Inside the greased gear room of a robot joint, this ring holds the output bearing's inner ring, 60 mm in the bore and 74 mm outside, against the output's shoulder under 16 N m of tilting, and turns with it at 30 rpm. From the bearing's rear face, the output's foot lies 1.5 mm forward, with six M3 threads 6 mm deep on a 53 mm circle; a gear boss of 42.99 mm passes through the middle, the gear's thin wall starts 4.5 mm back, and a fixed 70 mm bore surrounds it all. The yearly need is 300.

There is only 4.5 mm behind the bearing, so the ring is 3.5 mm thick there and keeps 1 mm from the gear. Screw heads would use up that gap, so the six M3 screws are countersunk flush.

At 68 mm outside, the ring overlaps the bearing by 4 mm and runs 1 mm clear of the fixed bore. A spigot of 59.92 mm centres it in the bearing. The spigot is 1.2 mm high and stops 0.3 mm short of the output's foot, so all the screws' force goes into the bearing. The 44 mm hole leaves 0.5 mm round the gear's boss.

C45 expands with heat like the bearing does, so the clamping stays even. The ring is turned from tube, drilled, countersunk and blackened.

CAD program (FreeCAD, mm):

```python
"""Clamp ring. Its origin lies on its own rear face, 3.5 behind the bearing's rear face, and z points forward.
Z_ is a height above the rear face of the whole joint."""

import math
import FreeCAD as App
import Part
from FreeCAD import Vector

CLEAR = {2.5: 2.9, 3: 3.4, 4: 4.5, 5: 5.5}
SINK_M3 = 6.8  # ISO 10642
EASY = 0.08
EDGE = 0.3
OUTPUT_HOLES = (60, 6, 22)  # pitch circle, number of holes, angle of the first
ROLLER_BORE = 60
Z_ROLLER = 110.5
Z_RING_FOOT = Z_ROLLER + 1.5
CLAMP_OD, CLAMP_ID, Z_CLAMP = 68, 44, 107
CLAMP_SCREWS = (53, 6, OUTPUT_HOLES[2] + 30)
CLAMP_RING = [
    (CLAMP_ID, Z_CLAMP, EDGE), (CLAMP_OD, Z_CLAMP, EDGE), (CLAMP_OD, Z_ROLLER, EDGE), (ROLLER_BORE - EASY, Z_ROLLER),
    (ROLLER_BORE - EASY, Z_ROLLER + 1.2, EDGE), (CLAMP_ID, Z_ROLLER + 1.2, EDGE)]


def base(corners):
    """The height of a section's lowest face, which is the piece's origin."""
    return min(corner[1] for corner in corners)


def half_section(corners):
    """The face that a round piece is revolved from."""
    points = [Vector(corner[0] / 2, 0, corner[1] - base(corners)) for corner in corners]
    outline = []
    for i, corner in enumerate(corners):
        point = points[i]
        if len(corner) == 3:
            for neighbour in (points[i - 1], points[(i + 1) % len(points)]):
                side = neighbour - point
                outline.append(point + side * (corner[2] / side.Length))
        else:
            outline.append(point)
    return Part.Face(Part.makePolygon(outline + [outline[0]]))


def polar(r, angle, z=0):
    """The point r outward on the ray at this angle."""
    return Vector(r * math.cos(math.radians(angle)), r * math.sin(math.radians(angle)), z)


def spots(pattern):
    circle, count, first = pattern
    return [polar(circle / 2, first + 360 * k / count) for k in range(count)]


ring = half_section(CLAMP_RING).revolve(Vector(0, 0, 0), Vector(0, 0, 1), 360)

# Countersunk from the rear face, 90 degrees
hole_r, sink_r = CLEAR[3] / 2, SINK_M3 / 2
hole = Part.makeCylinder(hole_r, Z_RING_FOOT - Z_CLAMP)
sink = Part.makeCone(sink_r, hole_r, sink_r - hole_r)
screw = hole.fuse(sink).removeSplitter()

result = ring.cut([screw.translated(spot) for spot in spots(CLAMP_SCREWS)])
Part.show(result)
```
